On one type of linear axis, the carriage's three cable plugs must ride along with it, secured against shaking. Design their support. Positions: x from the carriage's middle, z above the machine bed.

- Carriage side: M3 threads at x −88 and −77, z 58.
- Two plug hoods side by side, each 16 mm wide. From x −96 to −82 they are 33 mm high; toward their leads they are slimmer.
- One round plug, 10 mm thick, from x −100 to −72.
- Below z 46 an optical scale runs close to the carriage's side: keep plugs at least 8 mm out from that side.
- Nothing may come within 5 mm of the machine bed, or reach more than 50 mm out.
- Together the plugs weigh 40 g and see 150 m/s², about 6 N.
- 300 a year; released only for service.

At 300 a year this is a job for laser and press brake: 1.5 mm stainless 304 with one bend, tumbled so that its edges do not cut the leads.

A back flange takes two M3 screws and a shelf stands out 41 mm at z 46.5. That is 9 mm of clearance plus two hoods of 16 mm. The hoods hang under the shelf, down to z 13.5, and the round plug lies on top in the middle.

One cable tie holds all three. It passes through a 7.5 × 2 mm slot between carriage and hoods, and round the shelf's free edge. The slot is 2.5 mm off the middle of the 21 mm long shelf, so the tie grips the hoods where they have full height. A tie head 5 mm high still leaves 8.5 mm to the bed.

The slot lies 4 mm outside the bend, so it can be cut flat. If the 6 N acted vertically 25 mm out, the bend would see 150 / 7.9 = 19 MPa.

The model, in FreeCAD:

```python
"""Plug holder. Its origin is the corner between its back and its underside."""

from math import sqrt
import FreeCAD as App
import Part
from FreeCAD import Vector

CLEARANCE = {2.5: 2.9, 3: 3.4, 4: 4.5, 5: 5.5}
HOOD_W = 16
HOLDER_L = 21
HOLDER_T = 1.5
HOLDER_R = 1.5
HOLDER_H = 16.5
HOLDER_Z = 46.5
HOLDER_CORNER = 2
HOLDER_GAP, HOLDER_SCREW_PITCH, HOLDER_SCREW_Z = 9, 11, 58  # the gap lies between the carriage's side and the hoods
HOLDER_OUT = HOLDER_GAP + 2 * HOOD_W
TIE_X = -2.5
TIE_SLOT = (7.5, 2)


def row(count, pitch):
    return [(k - (count - 1) / 2) * pitch for k in range(count)]


def line(start, end):
    return Part.LineSegment(start, end).toShape()


def arc(start, middle, end):
    return Part.Arc(start, middle, end).toShape()


def profile():
    """The holder's L-shaped section, with both arcs of its bend about one centre."""
    x = -HOLDER_L / 2
    outer = HOLDER_R + HOLDER_T
    centre = Vector(x, -outer, outer)
    diagonal = Vector(0, 1, -1) / sqrt(2)
    under, back = Vector(x, -outer, 0), Vector(x, 0, outer)
    back_top, front_top = Vector(x, 0, HOLDER_H), Vector(x, -HOLDER_T, HOLDER_H)
    front, upper = Vector(x, -HOLDER_T, outer), Vector(x, -outer, HOLDER_T)
    end_top, end_bottom = Vector(x, -HOLDER_OUT, HOLDER_T), Vector(x, -HOLDER_OUT, 0)
    return Part.Face(Part.Wire([
        arc(under, centre + diagonal * outer, back),
        line(back, back_top),
        line(back_top, front_top),
        line(front_top, front),
        arc(front, centre + diagonal * HOLDER_R, upper),
        line(upper, end_top),
        line(end_top, end_bottom),
        line(end_bottom, under),
    ]))


def slot(x, y, length, width):
    """A face with round ends, lying along x about (x, y)."""
    r = width / 2
    left, right = x - length / 2 + r, x + length / 2 - r
    return Part.Face(Part.Wire([
        line(Vector(left, y - r, 0), Vector(right, y - r, 0)),
        arc(Vector(right, y - r, 0), Vector(right + r, y, 0), Vector(right, y + r, 0)),
        line(Vector(right, y + r, 0), Vector(left, y + r, 0)),
        arc(Vector(left, y + r, 0), Vector(left - r, y, 0), Vector(left, y - r, 0)),
    ]))


TIE_SLOT_AT = (TIE_X, TIE_SLOT[1] / 2 - HOLDER_GAP)

part = profile().extrude(Vector(HOLDER_L, 0, 0))

# the corners at the free end and at the top
sides = [e for e in part.Edges if abs(e.CenterOfMass.x) > HOLDER_L / 2 - 0.01]
corners = [e for e in sides if e.CenterOfMass.y < -HOLDER_OUT + 0.01 or e.CenterOfMass.z > HOLDER_H - 0.01]
part = part.makeFillet(HOLDER_CORNER, corners)

for x in row(2, HOLDER_SCREW_PITCH):
    part = part.cut(Part.makeCylinder(CLEARANCE[3] / 2, HOLDER_T, Vector(x, 0, HOLDER_SCREW_Z - HOLDER_Z), Vector(0, -1, 0)))
part = part.cut(slot(*TIE_SLOT_AT, *TIE_SLOT).extrude(Vector(0, 0, HOLDER_T)))

result = part
Part.show(result)
```
